- Floor for the two battery packs of a spraying drone, on top of its tank.
- Datum: the plate's centre; x across, y lengthwise, mm.
- Packs: each 65 wide, 205 long, 92 high and 2.65 kg, side by side with 1 between them.
- Straps: two, 25 wide and 1.2 thick, at y = ±55. Each goes round both packs and under the plate.
- Supports: an angle at each end, with a foot 20 deep under the plate. The uprights' inner faces are 206 apart.
- Fixing: M4 threads in the tank at (±91, ±92.5), under the feet.
- The tank's top is 3 below the plate.
- Load: the packs at up to 2.1 g.
- Rain and spilt liquid must not stand under the packs, which get warm.
- 300 a year.

A flat piece with holes, 300 a year, is routed from sheet. I use phenolic laminate, 2 mm thick: it is light, and it does not conduct if a pack's cover wears through. The plate need not be stiff, because the packs reach from one end foot to the other and bridge the gap themselves.

It is 205.5 mm long, so it drops between the uprights with 0.25 mm at each end, and 200 mm wide, which leaves 9 mm from the screws' axes to the edge. The four holes are 4.5 mm for M4.

Each strap passes through two slots of 32 × 6 mm at x = ±67.5, close to the packs' sides, so that it pulls them down and together.

Six long openings, 17 mm wide, let water out and air to the packs' undersides, and save weight. Four lie under the packs and two outside the straps.

The part in build123d (millimetres):

```python
"""Battery plate. Its centre lies at x = 0, y = 58 here, and its underside at z = 0."""

import math
from build123d import *

CLEAR = {3: 3.4, 4: 4.5, 5: 5.5, 6: 6.6}    # clearance holes
BATTERY, BATTERY_Y, BATTERY_PLATE, BATTERY_PLATE_T = (65, 205, 92), 58, (200, 205.5), 2
STOP_T = 1.5
STOP_HOLE = 12
STOP_PLAY = 0.5
STOP_Y = BATTERY[1] / 2 + STOP_PLAY + STOP_T
STOP_SCREWS = [(x, STOP_HOLE) for x in (-91, 91)]
BATTERY_SCREWS = [(x, BATTERY_Y + way * (STOP_Y - y)) for x, y in STOP_SCREWS for way in (-1, 1)]
STRAP_Y = (BATTERY_Y - 55, BATTERY_Y + 55)
STRAP_W = 25


def tan(angle):
    return math.tan(math.radians(angle))


def outline(points, plane=Plane.XY):
    """A polygon; a point with a third number is a corner rounded by that radius."""
    if sum(a[0] * b[1] - a[1] * b[0] for a, b in zip(points, [*points[1:], points[0]])) < 0:
        points = points[::-1]
    face = Face(Wire.make_polygon([p[:2] for p in points]))
    for x, y, radius in (p for p in points if len(p) == 3):
        face = face.fillet_2d(radius, [face.vertices().sort_by_distance((x, y, 0))[0]])
    return plane * face


def pins(plane, points, d, length, mode=Mode.ADD, draft=0):
    """Round bosses that stand on a plane; draft narrows them."""
    with Locations(*(plane.location * Pos(x, y, length / 2) for x, y in points)):
        if draft:
            far = d / 2 - abs(length) * tan(draft)
            Cone(*((d / 2, far) if length > 0 else (far, d / 2)), abs(length), mode=mode)
        else:
            Cylinder(d / 2, abs(length), mode=mode)


def holes(plane, points, d, length, draft=0):
    pins(plane, points, d, length, Mode.SUBTRACT, draft)


def rounded(width, height, radius, plane=Plane.XY, at=(0, 0)):
    return outline([(at[0] + i * width / 2, at[1] + j * height / 2, radius) for i, j in ((1, -1), (1, 1), (-1, 1), (-1, -1))], plane)


def slot(length, width, plane=Plane.XY, at=(0, 0), angle=0):
    with BuildSketch() as sketch:
        with Locations(at):
            SlotOverall(length, width, rotation=angle)
    return plane * sketch.face()


STRAP_X = BATTERY[0] + 0.5
STRAP_SLOTS = [(way * (STRAP_X + 2), y) for way in (1, -1) for y in STRAP_Y]
PLATE_VENTS = [(x, BATTERY_Y) for x in (-82, -47, -18, 18, 47, 82)]

with BuildPart() as plate:
    extrude(rounded(*BATTERY_PLATE, 4, at=(0, BATTERY_Y)), BATTERY_PLATE_T)
    extrude([slot(STRAP_W + 7, 6, at=at, angle=90) for at in STRAP_SLOTS], BATTERY_PLATE_T, mode=Mode.SUBTRACT)
    extrude([slot(76 if abs(at[0]) > STRAP_X else 164, 17, at=at, angle=90) for at in PLATE_VENTS], BATTERY_PLATE_T, mode=Mode.SUBTRACT)
    holes(Plane.XY, BATTERY_SCREWS, CLEAR[4], BATTERY_PLATE_T)

result = plate.part
```
